Design the right hind foot of a walking toy dinosaur. It hangs freely from the shank with its toes down, lies flat under load and pushes off with its toes.

All positions are from the ankle's axis, which lies 14 mm above the floor.
- Shank end: a tongue 7.2 mm wide with a round end of 4.2 mm radius, on a 2 mm steel pin 18 mm long that turns with it.
- The foot must stop the ankle 3 degrees toes-up and 37 degrees toes-down from square to the shank.
- Heel roller: 9 mm across, 6 mm wide, on a 2 mm pin. Its axis is 8.5 mm behind and 9.2 mm below.
- Sole: flat rubber, 1.5 mm, with three toes turned 4 degrees inward, 24 and 50 degrees outward. They reach 30, 33 and 30 mm from roots set 4 mm inward, 0 and 4 mm outward.
- A claw with a round root, 4.6 mm across and 4 mm long, sits in each toe, 2.8 mm above the sole.
- Load: 42 N down through the ankle. Volume: 60,000 a year.

A foot that takes knocks and needs glued claws and a glued sole suits PVC, injection moulded. I leave it hollow and open below, with a 2.8 mm wall, so the core draws downward. The sole closes it ahead of the heel.

Round the ankle the instep stays solid down to 3.6 mm below the axis. A slot 7.5 mm wide takes the tongue. Its round floor reaches 4.5 mm below the axis, so it opens into the hollow over a length of 5.4 mm, and there the cavity's steel must shut off on the core. Its sloping front and rear faces are the two ankle stops, so no extra piece is needed. The pin runs in 2.25 mm holes through both cheeks: 42 N on 2 × 4.6 × 2 mm is about 2.3 MPa.

Two blocks inside the heel leave 6.8 mm between them for the roller and carry its pin. Both pin holes run across the foot and need slides.

The toes are 32, 35 and 32 mm long, slightly more than the sole. Each has an arched notch under its tip, 4.7 mm wide, into which the claw is glued.

The part in FreeCAD (millimetres):

```python
"""Right foot."""

import FreeCAD as App
import Part
from FreeCAD import Vector
from math import copysign, cos, dist, hypot, pi, radians, sin, sqrt, tan

WALL = 2.8  # of the skins
PLAY = 0.1  # round a piece that is trapped or glued
DRAFT = 0.7
SKIN_DRAFT = 2.5  # of the skins at their rims
SCALE = 0.3  # height of a scale over a third of its length; the finest grain is left to the mould's etching
PIN = 2
RUNNING = 0.25
TONGUE_HALF, TONGUE_R = 3.6, 4.2  # the shank's end in the foot
ANKLE_HEIGHT, SOLE = 14, 1.5
ANKLE_UP, ANKLE_DOWN = -3, 37  # the foot's angle to the shank at its stops; the first lifts the heel at the end of the step
INSTEP = [(-18, -9, 9, 0, 10, 2.8, 2.8), (-9, -10, 10, 0, 12, 3, 3), (0, -10, 10, 0, 18, 3.2, 3.2), (8, -11, 11, 0, 16, 3, 3), (19, -9, 9, 0, 11, 2.5, 2.5)]
TOES = [(-4, -4, 32), (24, 0, 35), (50, 4, 32)]  # turn outward, offset of its root, length
ROLLER_Y, ROLLER_D = 8.5, 9  # behind the ankle; it only touches when the foot tips back
FOOT_CLAW = [(0, 0, 0, 2.3, 2.3), (2.5, -0.3, 14, 2, 2.1), (4.7, -1.2, 28, 1.3, 1.4), (6.2, -2.2, 38, 0.6, 0.7)]
CLAW_SEAT = 4  # length of the root


def turned(point, angle):
    c, s = cos(radians(angle)), sin(radians(angle))
    return point[0] * c - point[1] * s, point[0] * s + point[1] * c


def about(middle, size):
    return middle - size / 2, middle + size / 2


def wider(span, more):
    return span[0] - more, span[1] + more


def polygon(points):
    return Part.makePolygon([*points, points[0]])


def slab(xs, ys, z0, z1, draft=DRAFT):
    """A rib, block or pocket along Z that spans xs and ys at z0, and widens toward z1 by the draft."""
    corners = lambda xs, ys, z: polygon([Vector(xs[0], ys[0], z), Vector(xs[1], ys[0], z), Vector(xs[1], ys[1], z), Vector(xs[0], ys[1], z)])
    grow = abs(z1 - z0) * tan(radians(draft))
    return Part.makeLoft([corners(xs, ys, z0), corners(wider(xs, grow), wider(ys, grow), z1)], True, True)


def interval(places, s):
    """The index of the step between places in which s lies."""
    return min(sum(p <= s for p in places), len(places) - 1) - 1


def curve(rows):
    """A function that runs smoothly through the rows, by their first column, and never overshoots them."""
    places = [r[0] for r in rows]
    rates = [[(v - u) / (b[0] - a[0]) for u, v in zip(a, b)] for a, b in zip(rows, rows[1:])]
    slopes = [rates[0], *([2 * p * q / (p + q) if p * q > 0 else 0 for p, q in zip(a, b)] for a, b in zip(rates, rates[1:])), rates[-1]]

    def at(s):
        s = min(max(s, places[0]), places[-1])
        k = interval(places, s)
        h = places[k + 1] - places[k]
        t = (s - places[k]) / h
        row = [(1 + 2 * t) * (1 - t) ** 2 * a + t * (1 - t) ** 2 * h * p + t * t * (3 - 2 * t) * b + t * t * (t - 1) * h * q
               for a, b, p, q in zip(rows[k], rows[k + 1], slopes[k], slopes[k + 1])]
        return row[1:]
    return at


def spaced(points, count, gap=dist):
    """So many points at even steps along a fine polyline."""
    run, out = [0], []
    for a, b in zip(points, points[1:]):
        run.append(run[-1] + gap(a, b))
    for k in range(count):
        s = run[-1] * k / (count - 1)
        i = interval(run, s)
        t = (s - run[i]) / (run[i + 1] - run[i])
        out.append([u + t * (v - u) for u, v in zip(points[i], points[i + 1])])
    return out


def fine_rows(rows, ends=(0, 0), wall=0, span=None):
    """The rows at fine steps within span, domed over the depths in ends (0 leaves an end square), and drawn in by the wall."""
    first, last, shape, step = rows[0][0], rows[-1][0], curve(rows), 0.1
    count, fine = round((last - first) / step), []
    for k in range(count + 1):
        s, f = first + k * step, 1
        lo, hi, crest, high, *full = shape(s)
        for depth, far in zip(ends, (s - first, last - s)):
            f *= sqrt(1 - (1 - max(far, 0) / depth) ** 2) if depth and far < depth else 1
        fine.append((s, crest + (lo - crest) * f, crest + (hi - crest) * f, crest, high * f, *(full or (2.3, 2.3))))
    if wall:
        reach = int(wall / step * 0.999)
        ball = [(j, sqrt(wall ** 2 - (j * step) ** 2)) for j in range(-reach, reach + 1)]
        inner = []
        for k, r in enumerate(fine):
            near = [(min(max(k + j, 0), count), d) for j, d in ball]
            inner.append((r[0], max(fine[i][1] + d for i, d in near), min(fine[i][2] - d for i, d in near), r[3],
                          min(fine[i][4] - d for i, d in near), *r[5:]))
        fine = inner
    lo, hi = wider(span or (first, last), step / 2)
    return [r for r in fine if min(r[3] - r[1], r[2] - r[3], r[4]) > 0.7 and lo < r[0] < hi]


def arch(row, lean, count):
    """Points (across, up) of one section. Its sides lean in by the draft."""
    _, lo, hi, crest, high, *full = row
    sides = []
    for edge, n, slope in zip((lo, hi), full, lean):
        half = abs(edge - crest)
        slope = min(slope, 0.3 * half / high)
        turns = [k * pi / 120 for k in range(61)]
        bow = [((half - slope * high * sin(t) ** (2 / n)) * abs(cos(t)) ** (2 / n), high * sin(t) ** (2 / n)) for t in turns]
        sides.append([(crest + copysign(w, edge - crest), h) for w, h in bow])
    return spaced(sides[0] + sides[1][-2::-1], count)


def skin(rows, ends=(0, 0), wall=0, place=Vector, count=19, swell=None, scales=0, span=None):
    """A smooth solid through rows, on one side of its parting; with wall, the room inside it.

    place(along, across, up) gives a point in the piece. swell(along, across) and the scales raise the skin along the mould's
    pull only, so they make no undercut."""
    fine = fine_rows(rows, ends, wall, span)
    girths = [(r[2] - r[1]) * 0.75 + r[4] * 1.4 for r in fine]
    fine = [(*r, max(g, 0.6 * max(girths)) / count) for r, g in zip(fine, girths)]  # the last column: the step between points
    crest = lambda r: place(r[0], (r[3] + r[2]) / 2, r[4])
    gap = lambda a, b: hypot((crest(b) - crest(a)).Length, max(abs(b[k] - a[k]) for k in (1, 2)) * 0.6) / a[-1]
    sixes = max(round(sum(gap(a, b) for a, b in zip(fine, fine[1:])) / 6), 2)
    stations, wires = spaced(fine, 6 * sixes + 2, gap), []  # with this count the loft stays cubic
    for i, (*row, _) in enumerate(stations):
        before, after = stations[max(i - 1, 0)], stations[min(i + 1, len(stations) - 1)]
        ahead = place(after[0], row[2], 0) - place(before[0], row[2], 0)
        step = ahead.Length / 2
        lean = [tan(radians(SKIN_DRAFT)) * min(hypot(1, (after[k] - before[k]) / 2 / step), 4) for k in (1, 2)]
        bare, points = arch(row, lean, count), []
        size = scales * SCALE * min(step, dist(bare[0], bare[1])) * (5 < i < len(stations) - 6)
        end_draft = ahead.normalize() * (tan(radians(1)) * ((i == 0) - (i == len(stations) - 1)))
        for j, (a, h) in enumerate(bare):
            brick = ((i + 2 * (j // 3)) % 3 > 0 and j % 3 > 0) - 0.5
            h += (size * brick + (swell(row[0], a) if swell else 0)) * min(max(h - 0.8, 0) / 3, 1)
            points.append(place(row[0], a, h) + end_draft * h)
        bow = Part.BSplineCurve()
        bow.interpolate(Points=points, Parameters=[float(k) for k in range(count)])
        wires.append(Part.Wire([bow.toShape(), Part.LineSegment(points[-1], points[0]).toShape()]))
    solid = Part.makeLoft(wires, True, False, False, 8)
    # a true plane at the parting, so that the rims of joined skins merge
    rim, *others = sorted(solid.Faces, key=lambda f: f.CenterOfMass.z)
    flat = Part.Face(rim.OuterWire)
    if flat.normalAt(0, 0).z > 0:
        flat.reverse()
    return Part.Solid(Part.Shell([flat, *others]))


def claw_notch(seat, rows):
    """The arched notch under a digit's tip in which a claw is glued; seat has X forward and Z up."""
    r = rows[0][4] + PLAY / 2
    x = -CLAW_SEAT - 1
    arc = Part.Arc(Vector(x, -r, 0), Vector(x, 0, r), Vector(x, r, 0)).toShape()
    sides = Part.makePolygon([Vector(x, r, 0), Vector(x, r + 0.1, -4), Vector(x, -r - 0.1, -4), Vector(x, -r, 0)])
    notch = Part.Face(Part.Wire([arc, *sides.Edges])).extrude(Vector(CLAW_SEAT + 4, 0, 0))
    back = lambda z: Vector(-CLAW_SEAT - PLAY / 2 + 0.02 * (z - r), -5, z)
    ahead = Part.Face(polygon([back(-5), Vector(5, -5, -5), Vector(5, -5, 5), back(5)])).extrude(Vector(0, 10, 0))
    return notch.common(ahead).transformed(seat.toMatrix())


FOOT_RIM = SOLE - ANKLE_HEIGHT
ROLLER_AT = (ROLLER_Y, ROLLER_D / 2 + 0.3 - ANKLE_HEIGHT)


def toe_frame(turn, offset):
    """X runs along the toe, on the foot's rim."""
    return App.Placement(Vector(offset, 0, FOOT_RIM), App.Rotation(Vector(0, 0, 1), turn - 90))


def toe_rows(long):
    return [(0, -4.5, 4.5, 0, 11), (long - 18, -4.5, 4.5, 0, 10), (long - 12, -5, 5, 0, 8.5), (long - 7, -5.5, 5.5, 0, 9.5), (long, -5, 5, 0, 8.5)]


def toe_seats():
    return [toe_frame(turn, offset) * App.Placement(Vector(long - 1.5, 0, 2.8), App.Rotation()) for turn, offset, long in TOES]


def forward(along, across, up):
    return Vector(across, -along, FOOT_RIM + up)


def foot_outer():
    scutes = lambda along, across: 0.4 * sin(along * 1.5)
    # the slot's two faces stop the ankle
    stops = [turned(p, -ANKLE_DOWN) for p in ((TONGUE_R, -2), (TONGUE_R, 14))] + [turned(p, -ANKLE_UP) for p in ((-TONGUE_R, 14), (-TONGUE_R, -2))]
    slot = Part.Face(polygon([Vector(-8, y, z) for y, z in stops])).extrude(Vector(16, 0, 0))
    slot = slot.fuse(Part.makeCylinder(TONGUE_R + 0.3, 16, Vector(-8, 0, 0), Vector(1, 0, 0)))
    slot = slot.common(slab(about(0, 2 * TONGUE_HALF + 0.3), (-20, 20), -6, 14))
    outer = skin(INSTEP, (6, 6), place=forward, count=28, scales=1)
    for turn, offset, long in TOES:
        toe = skin(toe_rows(long), (3, 5), count=16, swell=scutes)
        outer = outer.fuse(toe.transformed(toe_frame(turn, offset).toMatrix())).removeSplitter()
    outer = outer.cut(slot)
    for y, z in ((0, 0), ROLLER_AT):
        outer = outer.cut(Part.makeCylinder((PIN + RUNNING) / 2, 30, Vector(-15, y, z), Vector(1, 0, 0)))
    return outer


def foot_room():
    room = skin(INSTEP, (6, 6), WALL, forward)
    for turn, offset, long in TOES:
        toe = skin(toe_rows(long), (0, 5), WALL, count=13, span=(0, long - CLAW_SEAT - 3))
        room = room.fuse(toe.transformed(toe_frame(turn, offset).toMatrix())).removeSplitter()
    room = room.fuse([claw_notch(seat, FOOT_CLAW) for seat in toe_seats()]).removeSplitter()
    return room.cut([slab((-15, 15), (-7.5, 10), -3.6, 14), *(slab(about(x, 8), about(ROLLER_Y, 5.4), FOOT_RIM - 1, 0) for x in (-7.4, 7.4))])


def make_left_foot():
    return foot_outer().cut(foot_room()).removeSplitter()


result = make_left_foot().mirror(Vector(0, 0, 0), Vector(1, 0, 0))
Part.show(result)
```
